- Presses a stranded wire against a fixed plate in a screw terminal.
- Datum: screw axis, at the clamp's centre.
- Screw: #10-32 UNF, 4.83 mm; 2 N m gives about 2,000 N. The clamp rides on its thread.
- Opposite plate: ridges under the wire 4.6 mm to one side of the axis, 4.5 mm fore and aft; two 2.4 mm pegs 4.6 mm to the other side, 3.5 mm fore and aft. Each side takes half the force.
- Pocket: a flat floor 6.7 mm aft of the axis. It must stop the clamp from turning with its screw.
- Assembled by hand or feeder, so a wrong way round would be a fault.
- Dry air, -40 to 75 °C.
- 250,000 a year.

A plain square fits any way round, which removes the assembly fault. At 13 mm a side its edge lies 0.2 mm from the pocket's floor, so it slides but cannot spin. It covers both ridges and both pegs.

The thickness is 2 mm, and the worst section runs through the threaded hole. With 1,000 N on each side and the screw's pull spread round the thread, the stress is about 1,000 × (4.6 − 1.5) / (8.2 × 2² / 6) ≈ 570 MPa. Brass would yield. Steel DC01 is soft enough to pierce, tap and blank in one die, and case hardening afterwards gives it the strength. Nickel plating keeps off rust, and baking follows, since plating can embrittle hard steel.

The thread is only 0.4 diameters long, so its stripping torque has to be tested. Corners are rounded to 1.5 mm.

The model, in FreeCAD:

```python
"""Clamp. A square, case-hardened nut plate that fits any way round; z = 0 faces the wire."""

import FreeCAD as App
import Part
from FreeCAD import Vector

CORNER = 1.5
CLAMP_W = 13
CLAMP_T = 2
THREAD_D = 4.83

plate = Part.makeBox(CLAMP_W, CLAMP_W, CLAMP_T, Vector(-CLAMP_W / 2, -CLAMP_W / 2, -CLAMP_T))
upright = [e for e in plate.Edges if abs(e.tangentAt(e.FirstParameter).z) > 0.99]
plate = plate.makeFillet(CORNER, upright)

hole = Part.makeCylinder(THREAD_D / 2, CLAMP_T + 2, Vector(0, 0, -CLAMP_T - 1))
result = plate.cut(hole)

Part.show(result)
```
